- Covers one end of a twelve-tooth stator and supports its coil heads; the rear one also carries a wiring board. Both ends should use the same part: 10,000 a year.
- Datum: stack face z = 0, shaft axis as centre.
- Teeth 8 wide; slot floors 45 from the axis. Slot liners, 0.5 thick and 0.1 off the iron, stand out to z = 4.5 and need a stop.
- Holes of 2.4 in the stack at radius 47.6, on the four axes.
- Coils lie between radii 32.8 and 44.3, up to z = 12. They must stay off a hub of radius 30.7.
- Board: 96 across, underside at z = 13, with four edge notches 3.2 wide on the axes, from radius 44.4 outward.
- 24 solder pins of 1 mm, 4.5 deep, at 46.3 along and ±3.8 beside each tooth's middle; wire is wrapped on them from z = 10.5.
- At the front, a casting begins at z = 15.
- 155 °C class, wire tension, soldering.

Thin walls, wire tension and soldering heat at the pins point to PPS-GF40, injection moulded.

A brim from z = 4.7 to 5.7 covers the liner ends and stops them. Below it, the openings widen toward the stack with 3° of draft and lead the liners in. The brim's edges are rounded by 0.8 mm where the wire bends over each tooth.

Inner guards up to z = 10 keep the coil heads off the hub. Outer posts, 15 wide and 2 thick, hold them from behind up to z = 10.5. Bosses on the posts take the pins in 0.99 mm holes, a press fit.

Towers on the posts carry the board at z = 13. Four lugs enter its notches and set its angle. The lugs end at z = 14.2, so the same part fits at the front with its pin holes empty.

Pegs 5 mm long locate it in the stack. Hollows under the teeth keep the wall even. The mould parts under the brim.

The model, in CadQuery:

```python
"""End insulator. z = 0 lies on the stack. Below the brim it stands between the liners' cuffs; above, it carries coil heads, pins and board."""

import math
import cadquery as cq

SLOTS = 12
TOOTH_W = 8
SLOT_FLOOR = 45
HALF_PITCH = 180 / SLOTS
PEG_AT = 47.6
PEG_D = 2.2
PEG_L = 5
LINER_T = 0.5
LINER_CUFF = 4.5
LINER_PLAY = 0.1
LINED = LINER_PLAY + LINER_T
INSULATOR_D, INSULATOR_R, EAR_R = 96, 0.8, 1.9
BRIM_AT, BRIM_T = LINER_CUFF + 0.2, 1  # the insulator's brim covers the ends of the liners and stops them
INSULATOR_T = BRIM_AT + BRIM_T
CUFF_PLAY, DRAFT_CUFF, DRAFT_MOULD = 0.2, 3, 0.7  # the openings widen toward the stack, and lead the cuffs in
HOLLOW_FROM, HOLLOW_TO, HOLLOW_W, HOLLOW_H = 33, 45.6, 4, 3.7
GUARD, GUARD_H = [(32.7, 1.6), (31.4, 6.6), (30.4, 6.6), (31.1, 2)], 10  # half of a wall that keeps a coil head off the rotor and the shield's hub
POST_AT, POST_W, POST_T, POST_H = 44.6, 15, 2, 10.5  # walls behind the coil heads
TOWER_W, TOWER_H, LUG_W, LUG_H = 4.6, 13, 2.6, 1.2  # towers carry the board, and four lugs clock it
WRAP_PIN_AT = (46.3, 3.8)
WRAP_PIN_DEPTH = 4.5
WRAP_PIN_SEAT = 0.99
WRAP_BOSS_D = 3


def around(part, count):
    return cq.Workplane("XY").polarArray(0, 0, 360, count).eachpoint(lambda loc: part.val().moved(loc))


def mirrored(half):
    return half + [(x, -y) for x, y in reversed(half)]


def floors(flat):
    """Corners of a polygon with a flat across each tooth, at this distance from the axis."""
    radius = flat / math.cos(math.radians(HALF_PITCH))
    angles = [math.radians(HALF_PITCH * (2 * k + 1)) for k in range(SLOTS)]
    return [(radius * math.cos(a), radius * math.sin(a)) for a in angles]


def oblong(x, y, radius):
    return cq.Sketch().rect(x, y).vertices().fillet(radius)


def cone(d, z, height, draft):
    """A round boss or core pin that tapers away from z."""
    tip = d / 2 - abs(height) * math.tan(math.radians(draft))
    return (
        cq.Workplane("XZ")
        .polyline([(0, z), (d / 2, z), (tip, z + height), (0, z + height)])
        .close()
        .revolve(360, (0, 0, 0), (0, 1, 0))
    )


def post(inset, wide, z, top):
    return (
        cq.Workplane("XY", origin=(POST_AT + POST_T / 2, 0, z))
        .rect(POST_T - 2 * inset, wide)
        .extrude(top - z, taper=DRAFT_MOULD)
    )


back, w, nose = CUFF_PLAY - LINER_PLAY, TOOTH_W / 2 + LINED, GUARD[-1][0]
brim = (
    cq.Workplane("XY", origin=(nose, 0, BRIM_AT))
    .box(POST_AT - nose, 2 * w, BRIM_T, centered=(False, True, False))
    .edges("|X and >Z")
    .fillet(INSULATOR_R)
)
guard = (
    cq.Workplane("XY", origin=(0, 0, BRIM_AT))
    .polyline(mirrored(GUARD))
    .close()
    .extrude(GUARD_H - BRIM_AT, taper=DRAFT_MOULD)
)
tooth = (
    cq.Workplane("XY", origin=((SLOT_FLOOR + 1 + nose) / 2, 0, BRIM_AT))
    .rect(SLOT_FLOOR + 1 - nose, TOOTH_W - 2 * back)
    .extrude(-BRIM_AT, taper=DRAFT_CUFF)
    .union(brim)
    .union(guard)
)

wall = post(0, POST_W, INSULATOR_T, POST_H).union(post(0.1, TOWER_W, POST_H, TOWER_H))
for x, y in mirrored([WRAP_PIN_AT]):
    wall = wall.union(cone(WRAP_BOSS_D, INSULATOR_T, POST_H - INSULATOR_T, DRAFT_MOULD).translate((x, y, 0)))
wall = wall.cut(
    cq.Workplane("XY", origin=(0, 0, POST_H))
    .pushPoints(mirrored([WRAP_PIN_AT]))
    .circle(WRAP_PIN_SEAT / 2)
    .extrude(-WRAP_PIN_DEPTH)
)

mouth = SLOT_FLOOR + back + BRIM_AT * math.tan(math.radians(DRAFT_CUFF))
opening = cq.Workplane("XY").polyline(floors(mouth)).close().extrude(BRIM_AT, taper=DRAFT_CUFF)
ring = (
    cq.Workplane("XY", origin=(0, 0, BRIM_AT))
    .circle(INSULATOR_D / 2)
    .polyline(floors(SLOT_FLOOR - LINED))
    .close()
    .extrude(BRIM_T)
)
hollow = (
    cq.Workplane("XY", origin=((HOLLOW_FROM + HOLLOW_TO) / 2, 0, 0))
    .placeSketch(oblong(HOLLOW_TO - HOLLOW_FROM, HOLLOW_W, 1.2))
    .extrude(HOLLOW_H, taper=DRAFT_CUFF)
    .faces(">Z")
    .edges()
    .fillet(0.5)
)
lug = post(0.2, LUG_W, TOWER_H, TOWER_H + LUG_H)
ear = (
    cq.Workplane("XY", origin=(PEG_AT, 0, BRIM_AT))
    .placeSketch(oblong(2 * EAR_R, 2 * EAR_R, 1))
    .extrude(-BRIM_AT, taper=DRAFT_MOULD)
)
peg = cone(PEG_D, 0, -PEG_L, DRAFT_MOULD).faces("<Z").edges().fillet(0.7).translate((PEG_AT, 0, 0))

insulator = (
    cone(INSULATOR_D, BRIM_AT, -BRIM_AT, DRAFT_MOULD)
    .cut(opening)
    .union(ring)
    .union(around(tooth, SLOTS))
    .union(around(wall, SLOTS))
    .cut(around(hollow, SLOTS))
    .union(around(lug, 4))
    .union(around(ear, 4))
    .union(around(peg, 4))
)

result = insulator
```
